The head closes the top of a vertical pump and lets the shaft out through a seal. Heights count from the upper end of the pump's sleeve.

- Sleeve: 302 mm across over its last 18 mm, sealed outside by an O-ring 301 × 4.
- Motor stool: bore 304.1 mm. Its foot rests on the head at +6 and holds it down.
- Seal cartridge: flange seat at +62, spigot 80 mm across and 10 mm long, four M10 screws on a 102 mm circle, reaching 13 mm in.
- Stage stack: its top is at −8. Four rubber buffers, 20 mm across and 15 mm high, stand there on a 107 mm radius, at 45° to the ports' axis. The head squeezes them 1.5 mm.
- Two opposite G1/2 ports for vent and gauge: faces 149 mm from the axis at +49, reached through arches 50 mm wide.

Clean water to 80 °C, partly chlorinated, at 25 bar, lifts the head with 179 kN. 1,500 a year.

Water at 25 bar, some of it chlorinated, fills this part, so it is 316. Its domed room has posts and bosses inside, which investment casting forms in one piece; only seats, bores and threads are cut.

The sleeve's end enters a bore 18 mm deep. Behind the O-ring groove 9.8 mm of wall remains, with a hoop stress of 2.5 × 154.2 / 9.8 = 39 MPa. The stool presses on the rim just above, and a 304 mm spigot centres it.

Roof and side wall are 14 to 15 mm thick. The seal's threads are 16 mm deep and would break through, so bosses under the roof make 28 mm there.

Four posts hang down to 2 mm above the stack. Their pockets are 19.4 mm across, to grip the buffers while the head is lowered. Cast pockets and moulded rubber each vary by some 0.2 mm either way, which leaves at least 0.2 mm of grip; pockets of 19.9 mm could be 0.3 mm too wide, and let a buffer drop out.

From each port a 10 mm way runs inward, 110 mm deep from the port's face, and breaks into the seal's bore. This bore rises past the room's roof, at +47, to the cartridge's spigot at +52. A way that ended under the roof would leave 5 mm of air there, in which the seal's faces, at +49, would start dry. A boss 20 mm wide carries each way and makes the roof 28 mm thick there too; the room's own air leaves through the bore.

The part in build123d (millimetres):

```python
"""Pump head. z = 0 is its lower face, 18 mm below the sleeve's upper end."""

import math
from build123d import *

PITCH = {4: 0.7, 5: 0.8, 6: 1, 8: 1.25, 10: 1.5, 12: 1.75, 16: 2, 20: 2.5}
G_HALF = 20.96
DRAFT = 2
PORT_Z = 160
BASE_TOP = 127
SEAT_DEPTH = 18
BASE_THROAT = 100
BASE_LEDGE = BASE_TOP - SEAT_DEPTH
PORT_DRILL = (19, 21)
PORT_WAY = (10, 110)
PORT_RECESS = (28, 2)
PORT_THREAD = 17
SLEEVE_L = 779
SLEEVE_Z = PORT_Z + BASE_LEDGE
SLEEVE_SEAT_R = 151.1
SLEEVE_GROOVE = (154.2, 5.6, 10.4)
HEAD_Z = SLEEVE_Z + SLEEVE_L - SEAT_DEPTH
HEAD_R, HEAD_SEAT, HEAD_VENT, VENT_X, VENT_BOSS_R = 164, 24, 67, 149, 17
HEAD_SPIGOT_R, HEAD_SHOULDER, HEAD_FLAT_R, HEAD_TOP = 152, 46, 95, 80
HEAD_ROOF = [(138, SEAT_DEPTH), (137, 37, 12), (88, 65, 20), (0, 65)]
BUFFER_D = 20
BUFFER_H = 15
BUFFER_SQUEEZE = 1.5
BUFFER_GRIP = 0.6
POST_D = 32
POST_R = 107
POST_Z = 12
STAGES = 6
STAGE = 122
INLET_T = 12
STACK_Z = PORT_Z + BASE_THROAT + INLET_T
OUTLET_H = 36
OUTLET_Z = STACK_Z + STAGES * STAGE
STACK_TOP = OUTLET_Z + OUTLET_H
SEAL_BORE_R = 40
SEAL_PCD = 102
SEAL_SCREW_DEPTH = 16
SEAL_BOSS = (20, 15)
CUT = Mode.SUBTRACT
FLIP = Rot(180, 0, 0)


def around(count, r=0, z=0, start=0):
    return [Rot(0, 0, start + 360 * k / count) * Pos(r, 0, z) for k in range(count)]


def radial(angle, r, z):
    """A place whose z axis points away from the pump's axis."""
    return Rot(0, 0, angle) * Pos(r, 0, z) * Rot(0, 90, 0)


VENT_PLACES = [radial(angle, VENT_X, HEAD_VENT) for angle in (0, 180)]


def both_sides(points):
    return [*points, *[(-x, *rest) for x, *rest in points[::-1]]]


def rounded(points):
    """For each corner of a closed line its point, or the start, middle and end of its arc."""
    spots, result = [Vector(*point[:2]) for point in points], []
    for k, (spot, (_, _, *radius)) in enumerate(zip(spots, points)):
        if not any(radius):
            result.append([spot])
            continue
        back, ahead = ((spots[(k + step) % len(spots)] - spot).normalized() for step in (-1, 1))
        half = math.radians(back.get_angle(ahead)) / 2
        reach, bow = radius[0] / math.tan(half), radius[0] / math.sin(half) - radius[0]
        result.append([spot + back * reach, spot + (back + ahead).normalized() * bow, spot + ahead * reach])
    return result


def outline(*points, on=Plane.XZ):
    bends = rounded(points)
    with BuildSketch(on) as sketch:
        make_face([*[Edge.make_three_point_arc(*bend) for bend in bends if bend[1:]],
                   *[Edge.make_line(a[-1], b[0]) for a, b in zip(bends, [*bends[1:], bends[0]]) if (a[-1] - b[0]).length > 1e-6]])
    return sketch.sketch


def turned(*points):
    with BuildPart() as body:
        revolve(outline(*points), Axis.Z)
    return body.part


def ring(inner, outer, height, z=0):
    return turned((inner, z), (outer, z), (outer, z + height), (inner, z + height))


def slab(points, thickness, on=Plane.XZ):
    """An outline, half of the thickness to each side of its plane."""
    with BuildPart() as body:
        extrude(outline(*points, on=on.offset(-thickness / 2)), thickness)
    return body.part


def boss(size, height, taper=DRAFT):
    """A round of this diameter, a slot (length, width) or a rectangle (length, width, radius); it hangs down if its height is negative."""
    if isinstance(size, (int, float)):
        return turned((0, 0), (size / 2, 0), (size / 2 - abs(height) * math.tan(math.radians(taper)), height), (0, height))
    with BuildPart() as body:
        with BuildSketch(Plane(FLIP) if height < 0 else Plane.XY):
            if len(size) == 2:
                SlotOverall(*size)
            elif size[2]:
                RectangleRounded(*size)
            else:
                Rectangle(*size[:2])
        extrude(amount=abs(height), taper=taper)
    return body.part


def copies(shape, places):
    return [place * shape for place in places]


def taps(places, d, depth, drilled=None):
    """Tapped holes; the drill goes three pitches deeper, unless told otherwise."""
    core, end = (d - PITCH[d]) / 2, drilled or depth + 3 * PITCH[d]
    return copies(turned((0, 1), (d / 2, 1), (d / 2, -depth), (core, -depth), (core, -end), (0, -end - 0.6 * core)), places)


def plug_ports(places):
    """ISO 228 G1/2; the flat seat is sunk, and takes the O-ring."""
    steps = [PORT_RECESS, (G_HALF, PORT_THREAD)]
    (drill, deep), (way, end) = PORT_DRILL, PORT_WAY
    line = [(d / 2, -z) for (d, depth), start in zip(steps, (0, PORT_RECESS[1])) for z in (start, depth)]
    return copies(turned((0, 0), *line, (drill / 2, -PORT_THREAD), (drill / 2, -deep), (way / 2, -deep - 0.3 * (drill - way)), (way / 2, -end),
                         (0, -end - 0.3 * way)), places)


def sleeve_seat(mouth, ledge):
    """The sections of the bore that takes the sleeve's end, and of its O-ring groove."""
    way, (floor, near, far) = math.copysign(1, ledge - mouth), SLEEVE_GROOVE
    bore = [(0, ledge), (SLEEVE_SEAT_R, ledge), (SLEEVE_SEAT_R, mouth + 2 * way), (SLEEVE_SEAT_R + 1, mouth), (0, mouth)]
    return bore, [(r, mouth + way * z) for r, z in ((SLEEVE_SEAT_R - 1, near), (floor, near), (floor, far), (SLEEVE_SEAT_R - 1, far))]


def head_dome(stock=0):
    """The dome's outside, from the spigot to the axis."""
    return [(HEAD_SPIGOT_R + stock, HEAD_SHOULDER), (VENT_X, HEAD_SHOULDER), (HEAD_FLAT_R, HEAD_TOP), (HEAD_FLAT_R - 2, HEAD_TOP + stock),
            (0, HEAD_TOP + stock)]


def head_casting(stock=0):
    (ledge, _), seat, rim = HEAD_ROOF[0], SLEEVE_SEAT_R - stock, HEAD_R + stock
    pocket = STACK_TOP + BUFFER_H - BUFFER_SQUEEZE - HEAD_Z
    arch = both_sides([(VENT_BOSS_R, HEAD_SEAT), (VENT_BOSS_R, HEAD_VENT + VENT_BOSS_R, VENT_BOSS_R)])
    with BuildPart() as room:
        add(turned((0, -stock), (seat, -stock), (seat, SEAT_DEPTH - stock, stock), (ledge, SEAT_DEPTH - stock), *HEAD_ROOF[1:]))
        add(copies(boss(POST_D, HEAD_TOP, taper=0), around(4, POST_R, POST_Z, 45)), mode=CUT)
        add(copies(boss((2 * SEAL_BOSS[0], SEAL_BOSS[0]), HEAD_TOP, taper=0), around(4, (SEAL_PCD - SEAL_BOSS[0]) / 2, HEAD_VENT - SEAL_BOSS[1], 45)), mode=CUT)
        # Round the ports' ways, which vent the seal's bore.
        add(Pos(0, 0, HEAD_VENT - SEAL_BOSS[1]) * boss((2 * VENT_X, SEAL_BOSS[0]), HEAD_TOP, taper=0), mode=CUT)
        add(copies(boss(BUFFER_D - BUFFER_GRIP, pocket - POST_Z, taper=0), around(4, POST_R, POST_Z, 45)))
        add(ring(0, SEAL_BORE_R - stock, HEAD_TOP, SEAT_DEPTH))
    with BuildPart() as head:
        add(turned((0, -stock), (rim, -stock), (rim, HEAD_SEAT + stock), (HEAD_SPIGOT_R + stock, HEAD_SEAT + stock, stock), *head_dome(stock)))
        length = VENT_X + stock - HEAD_FLAT_R - 1
        add(copies(slab(arch, length, Plane.YZ), around(2, VENT_X + stock - length / 2)))
        add(room.part, mode=CUT)
    return head.part


def head_cuts():
    """Sections of the seal's bore, the rim's chamfer, the sleeve's seat and its groove."""
    seat, groove = sleeve_seat(0, SEAT_DEPTH)
    seal = [(0, HEAD_SHOULDER), (SEAL_BORE_R, HEAD_SHOULDER), (SEAL_BORE_R, HEAD_TOP - 2), (SEAL_BORE_R + 1, HEAD_TOP), (0, HEAD_TOP)]
    return seal, [(HEAD_R - 2.5, -1), (HEAD_R + 1, -1), (HEAD_R + 1, 2.5)], [(r or HEAD_ROOF[0][0] - 5, z) for r, z in seat], groove


with BuildPart() as head:
    add(head_casting())
    add([turned(*section) for section in head_cuts()], mode=CUT)
    add([*plug_ports(VENT_PLACES), *taps(around(4, SEAL_PCD / 2, HEAD_TOP, 45), 10, SEAL_SCREW_DEPTH)], mode=CUT)

result = head.part
```
